Soldering irons are tilted by hand to suit the work and then clamped. This piece hangs under a turning shaft and guides that setting from 9.6 to 24 degrees.

Take the tilt centre as datum and count angles from straight up. The holder above is a flat tongue behind your piece. It has clearance holes for four M3 screws, from behind, at radii of 164 and 182 mm and at -0.5 and 5.5 degrees.

The iron's shoe, 26 x 28 mm, lies on your front face. It has a curved tenon on a 173 mm radius, 6.9 mm wide and 3 mm high, about 8.3 degrees long over its round ends. One M5 screw with a 15 mm washer pulls it tight from behind.

Tool and shoe weigh up to 2.4 kg, and their weight acts 48 mm in front of your piece's middle plane. The iron is hot, but the shoe stays hand-warm. 400 a year.

The shoe must slide on a true curve and then hold by friction, so the slot is the feature that matters. It is milled in 6061-T6 flat bar, 7 mm wide on the 173 mm radius, which gives the tenon 0.1 mm of play. Its far end lies at about 28.2 degrees. The tenon reaches 4.1 degrees past the shoe's centre, so it touches there just as 24 degrees is reached.

The arc is 28 mm wide, like the shoe, and leaves a strip of 10.5 mm on each side of the slot. The four M3 threads sit near the middle of those strips, so the slot can run on between them.

At 6 mm thick, the tenon fills half the slot's depth and the clamp screw passes through the rest. The weight twists the arc with 24 x 48 = 1,150 N mm, about 7 MPa of shear in the two strips. Two more M3 threads lie at the free end.

CAD program (build123d, mm):

```python
"""Tilt arc. The origin lies on the turning shaft's axis, z points up: the tilt centre is at x = -6, z = -240, and the front face at y = 45, toward -y."""

import math
from collections import namedtuple
from build123d import *

BACK = (0, 1, 0)
CUT = Mode.SUBTRACT
PITCH = {3: 0.5, 4: 0.7, 5: 0.8, 6: 1, 8: 1.25}
TAP_DRILL = {3: 2.5, 4: 3.3, 5: 4.2, 6: 5, 8: 6.8}
CLEARANCE = {2.9: 3.4, 3: 3.4, 4: 4.5, 4.2: 4.6, 5: 5.5, 6: 6.6, 8: 9}
SINK = 2.24  # a countersink over its thread, ISO 10642
POINT = 0.3  # a 118 degree drill's point over its diameter
LEAD_IN = 0.5  # chamfer at the mouth of a bearing seat
Bore = namedtuple("Bore", "kind seats d depth")  # through, blind, flat, sunk, reamed, blind reamed, seat, tap or blind tap
Window = namedtuple("Window", "plane sketch depth")


def facing(point, way):
    return Location(Plane(point, z_dir=way))


class Screws(namedtuple("Screws", "kind d length seats")):
    """Like screws of one joint. A seat's z axis points out of the head."""

    def at(self, *places):
        return self._replace(seats=[place * seat for place in places for seat in self.seats])


def screws(kind, d, length, way, points):
    return Screws(kind, d, length, [facing(point, way) for point in points])


def holes(d, depth, way, points, kind="through"):
    return Bore(kind, [facing(point, way) for point in points], d, depth)


def tapped_through(joint, depth=None, start=0):
    return Bore("tap", [seat * Pos(0, 0, -start) for seat in joint.seats], joint.d, (depth or joint.length + 3) - start)


def about(middle, half):
    return middle - half, middle + half


def polar(r, degrees):
    return r * math.cos(math.radians(degrees)), r * math.sin(math.radians(degrees))


TONGUE_Y = (51, 59)
ARC_CENTRE, ARC_R, ARC_W, ARC_T, ARC_SLOT = (-6, -240), 173, 28, 6, 7
ARC_ENDS, SLOT_ENDS, ARC_ROWS, ARC_FIXING, ARC_SPARE = (-1, 27), (-2, 27), 9, (-0.5, 5.5), 27


def on_arc(r, angle):
    z, x = polar(r, angle)
    return ARC_CENTRE[0] + x, ARC_CENTRE[1] + z


ARC_SCREWS = screws("cap", 3, 12, BACK, [(x, TONGUE_Y[1], z) for x, z in (on_arc(r, a) for r in about(ARC_R, ARC_ROWS) for a in ARC_FIXING)])


def at_y(y):
    """Sketch in x and z; extrudes to the front."""
    return Plane.XZ.offset(-y)


def outline(*corners, r=0):
    """A face through corners (x, y) or (x, y, radius); r rounds those that give no radius."""
    points = [Vector(c[0], c[1]) for c in corners]
    ends, edges = [], []
    for k, (corner, here) in enumerate(zip(corners, points)):
        radius = corner[2] if len(corner) > 2 else r
        back, on = (points[k - 1] - here).normalized(), (points[(k + 1) % len(points)] - here).normalized()
        half = math.radians(back.get_angle(on)) / 2
        reach = radius / math.tan(half)
        crown = here + (back + on).normalized() * (radius / math.sin(half) - radius) if radius else None
        ends.append((here + back * reach, crown, here + on * reach))
    for (_, _, start), (first, crown, last) in zip([ends[-1], *ends], ends):
        if (first - start).length > 1e-6:
            edges.append(Edge.make_line(start, first))
        if crown is not None:
            edges.append(Edge.make_three_point_arc(first, crown, last))
    face = Face(Wire(edges))
    return face if face.normal_at().Z > 0 else -face


def arc_slot(centre, radius, angles, width):
    """A slot along an arc; its angles count from straight up, clockwise."""
    with BuildSketch() as sketch:
        SlotArc(Edge.make_circle(radius, Plane((*centre, 0)), 90 - angles[1], 90 - angles[0]), width)
    return sketch.sketch


def pad(plane, face, amount, mode=Mode.ADD):
    """Extrudes a sketch from a plane into the piece under way."""
    extrude(plane * face, amount, plane.z_dir, mode=mode)


def bore_section(bore):
    """Half of a hole's section, from its mouth down."""
    r, depth = bore.d / 2, bore.depth
    if bore.kind == "sunk":
        mouth = SINK * next(d for d in PITCH if CLEARANCE[d] == bore.d) / 2
        wall = [(mouth, 0), (r, r - mouth), (r, -depth), (0, -depth)]
    elif bore.kind == "seat":
        wall = [(r + LEAD_IN, 0), (r, -LEAD_IN), (r, -depth), (0, -depth)]
    elif bore.kind in ("blind", "blind reamed"):
        wall = [(r, 0), (r, -depth), (0, -depth - POINT * bore.d)]
    elif bore.kind == "blind tap":
        core, end = TAP_DRILL[bore.d], depth + 2 * PITCH[bore.d]
        wall = [(r, 0), (r, -depth), (core / 2, -depth), (core / 2, -end), (0, -end - POINT * core)]
    else:
        wall = [(r, 0), (r, -depth), (0, -depth)]
    return Plane.XZ * outline((0, 0), *wall)


def machined(part, *features):
    """Cuts holes and windows in the piece under way, and keeps them and the blank with it for its programs."""
    blank = part.part
    for feature in features:
        if isinstance(feature, Window):
            pad(feature.plane.offset(-feature.depth), feature.sketch, feature.depth, CUT)
        else:
            with Locations(*feature.seats):
                add(Solid.revolve(bore_section(feature), 360, Axis.Z), mode=CUT)
    part.part.blank, part.part.features = blank, features


with BuildPart() as part:
    with BuildSketch(at_y(TONGUE_Y[0])):
        add(arc_slot(ARC_CENTRE, ARC_R, ARC_ENDS, ARC_W))
        add(arc_slot(ARC_CENTRE, ARC_R, SLOT_ENDS, ARC_SLOT), mode=CUT)
    extrude(amount=ARC_T)
    spare = [(x, TONGUE_Y[0], z) for x, z in (on_arc(r, ARC_SPARE) for r in about(ARC_R, ARC_ROWS))]
    machined(part, tapped_through(ARC_SCREWS), holes(3, ARC_T, BACK, spare, "tap"))

result = part.part
```
